- A small anchor for an M10 jack screw, used at three places on a wagon; 90 a year.
- At two places it stands on the side plate of a conveyor, and the screw pulls the belt tight through the idler's spindle. The spindle is 20 mm thick and sticks out 30 mm from the plate.
- At the third it hangs under a steel shelf, and the screw pushes a motor against the pull of its chain. The motor's flange, 10 mm thick, lies flat against the shelf's underside. The screw must stay clear of it and press on the casing.
- In all three the screw runs parallel to the surface that carries the anchor.
- Highest force: the chain's peak pull, 5.7 kN.
- A lock nut must turn freely. Dirt and moisture.

One shape can serve all three places if the screw's height suits both jobs. To clear a 10 mm flange, an M10 screw needs its axis more than 15 mm from the foot. To press squarely on a spindle that sticks out 30 mm, it must stay under 25. The hole is at 17 mm: 2 mm clear of the flange and near the middle of the spindle.

The lug is a laser-cut block of S355, 40 wide, 32 high and 12 thick, welded along its foot. The chain's 5.7 kN at 17 mm bends it with 97 Nm. The foot has a section modulus of 40 × 12² / 6 = 960 mm³, so the stress is 101 MPa.

The thickness also gives the M10 thread 1.2 diameters, so the lug is tapped and needs no welded nut. The corners of a lock nut reach down to about 8 mm above the foot, which leaves room for the weld. The two free corners are rounded to 8 mm.

CAD program (build123d, mm):

```python
"""Jack lug."""

from functools import cache
from build123d import *

def outline(points, radius=0, mode=Mode.ADD):
    """A polygon in the open sketch; a third number rounds that corner."""
    corners = [p[:2] for p in points]
    if sum(a[0] * b[1] - a[1] * b[0] for a, b in zip(corners, corners[1:] + corners[:1])) < 0:
        corners.reverse()
    face = Face(Wire.make_polygon(corners))
    for p in points:
        if r := p[2] if len(p) > 2 else radius:
            face = face.fillet_2d(r, [face.vertices().sort_by_distance((*p[:2], 0))[0]])
    add(face, mode=mode)


def holes(d, points):
    with Locations(*points):
        Circle(d / 2, mode=Mode.SUBTRACT)


def plate(points, thickness, drilled=(), radius=0):
    """A flat plate on z = 0; drilled lists (diameter, points)."""
    with BuildPart() as part:
        with BuildSketch():
            outline(points, radius)
            for d, at in drilled:
                holes(d, at)
        extrude(amount=thickness)
    return part.part


@cache
def make_jack_lug():
    return plate([(0, -20), (32, -20, 8), (32, 20, 8), (0, 20)], 12, [(10, [(17, 0)])])  # M10


result = make_jack_lug()
```
